The propeller blades of a large drone fold for transport, and each swings on an upright pivot. Design the pivot's bearing sleeve.

Stack, upward from the floor of the seat in the aluminium propeller holder:

- seat: 10 mm across, 1 mm deep;
- spring washer, 1 mm high as fitted;
- nylon washer, 0.5 mm;
- blade eye in glass-filled nylon, 9 mm high, bore 10.2 mm;
- nylon washer, 0.5 mm;
- a flat metal strap, which an M5 screw pulls down toward the holder.

The screw must be fully tight while the blade still swings 90° each way by hand. At full speed the blade pulls outward with 2.1 kN. Spray and damp get in. 3,200 a year.

A blade turning straight on the M5 screw would press its nylon with 2,100/(5 × 9) = 47 MPa, on a thread. A sleeve 10 mm across halves that to 23 MPa and gives a smooth surface.

The length is the sum of the stack: 1 + 1 + 0.5 + 9 + 0.5 = 12 mm. The screw then clamps strap, sleeve and holder solidly together, and only the spring washer presses on the blade.

Outside it measures 9.96 mm. It drops into its seat almost without play, so the seat takes about half of the pull directly instead of leaving it to the screw, and the blade keeps 0.24 mm to turn. The bore is 5.1 mm, close round the screw. Both outer ends have a 0.3 mm chamfer to enter the seat and the eye.

It is turned, drilled and parted off from stainless 303 bar, which cuts freely and resists the damp.

The model, in build123d:

```python
"""Pivot bush."""

from build123d import *

ROOT_T = 9
SHIM_T = 0.5
BLADE_PLAY = 0.35
PIVOT_D = 10
PIVOT_BORE = 5.1
PIVOT_SEAT = 1
WAVE_ROOM = 1
HOLDER_T = 7.5
HOLDER_H = HOLDER_T + BLADE_PLAY + ROOT_T + 2 * SHIM_T
WAVE_Z = HOLDER_T + BLADE_PLAY - WAVE_ROOM
PIVOT_L = HOLDER_H - WAVE_Z + PIVOT_SEAT
PIVOT_OUT = ((PIVOT_D / 2 - 0.32, 0), (PIVOT_D / 2 - 0.02, 0.3), (PIVOT_D / 2 - 0.02, PIVOT_L - 0.3), (PIVOT_D / 2 - 0.32, PIVOT_L))


def turned(outside, inside=(), axis=Axis.Z):
    """A round body from its outside and its bore, both listed the same way along the axis. A bore that stops short is blind."""
    inside = list(inside)
    if not inside:
        inside = [(0, outside[0][1]), (0, outside[-1][1])]
    elif inside[-1][1] != outside[-1][1]:
        inside += [(0, inside[-1][1]), (0, outside[-1][1])]
    corners = [*outside, *inside[::-1]]
    with BuildPart() as body:
        with BuildSketch(Plane.XZ if axis == Axis.Z else Plane.XY):
            with BuildLine():
                Polyline(*(corners if axis == Axis.Z else [(a, r) for r, a in corners]), close=True)
            make_face()
        revolve(axis=axis)
    return body.part


with BuildPart() as bush:
    add(turned(PIVOT_OUT, ((PIVOT_BORE / 2, 0), (PIVOT_BORE / 2, PIVOT_L))))

result = bush.part
```
